A 310 kg indoor cart needs a springy hoop that carries its foam bumper, yields by 190 mm at about 3 N/mm when it runs into a person, and returns to shape. From the chassis's front wall, the centre line and the floor: two lugs have outer faces 266.8 mm out, each with M8 threads 22 mm ahead of the wall, 45 and 95 mm up. The foam is a U, 104 mm high, centred 70 mm up; its inside is a half circle of 268 mm radius, centred 351 mm ahead of the wall, with straight legs behind. On each leg's inner face sits a switch cam with two M5 threads, 154 and 172 mm ahead of the wall, 43 mm up. We build 400 carts a year.

To give 190 mm and spring back, the hoop must be thin and hard. I take spring strip 1.2 mm thick and 90 mm high, which the foam overlaps by 7 mm above and below. The 3 N/mm is an estimate still to be tested.

The strip is laser-cut flat, about 1.53 m long, and rolled to an outside radius of 268 mm to match the foam. It has no sharp fold: at this radius the skin strains by only 1.2 / 535 = 0.22 %, so hard strip can be rolled cold, though tighter than this to allow for its springing back, and needs no heat treatment afterwards.

The straight legs run back to 7 mm from the wall. Each has two 9 mm holes for the lug screws, 50 mm apart in height so that the end can't pivot, and two 5.5 mm holes for the cam. The cut edges are broken by 0.3 mm, since hands meet them, and the strip is powder coated black.

CAD program (CadQuery, mm):

```python
"""Bumper strip. Its origin is the centre of the half circle, 351 ahead of the chassis's front wall, on the centre line and 70 above the floor; +y points back to the wall.
The constants count y from the cart's rear axle, which puts the wall at -417, and z from the floor."""

import cadquery as cq

SIDES = (1, -1)
CLEAR = {3: 3.4, 4: 4.5, 5: 5.5, 6: 6.6, 8: 9, 10: 11, 12: 13.5, 16: 17.5}  # clearance holes
EDGE_BREAK = 0.3  # brushed onto the cut edges of sheets that a hand meets and that are too long to be tumbled
BUMPER_R = 330
BUMPER_T = 62
BUMPER_Z = 70
BUMPER_CENTRE = -768
STRIP_R, STRIP_T, STRIP_H, STRIP_END = BUMPER_R - BUMPER_T, 1.2, 90, -424
STRIP_INSIDE = STRIP_R - STRIP_T
STRIP_SCREWS = [(-439, BUMPER_Z + s * 25) for s in SIDES]
TRIP_Y = -580
CAM_Z = 43
CAM_SCREW_Y = 9


def hoop(inner, t, end):
    """The plan of a U round the bumper's centre, whose legs reach back to y = end."""
    outer, leg = inner + t, end - BUMPER_CENTRE
    return (
        cq.Workplane("XY")
        .moveTo(outer, leg)
        .lineTo(outer, 0)
        .threePointArc((0, -outer), (-outer, 0))
        .lineTo(-outer, leg)
        .lineTo(-inner, leg)
        .lineTo(-inner, 0)
        .threePointArc((0, -inner), (inner, 0))
        .lineTo(inner, leg)
        .close()
    )


strip = hoop(STRIP_INSIDE, STRIP_T, STRIP_END).extrude(STRIP_H).translate((0, 0, -STRIP_H / 2))

# the outline on both faces of the sheet
strip = strip.faces("|Z or >Y").edges("not |X").chamfer(EDGE_BREAK)

for d, points in ((8, STRIP_SCREWS), (5, [(TRIP_Y + s * CAM_SCREW_Y, CAM_Z) for s in SIDES])):
    strip = (
        strip.copyWorkplane(cq.Workplane("YZ", origin=(STRIP_R, 0, 0)))
        .pushPoints([(y - BUMPER_CENTRE, z - BUMPER_Z) for y, z in points])
        .hole(CLEAR[d])
    )

result = strip
```
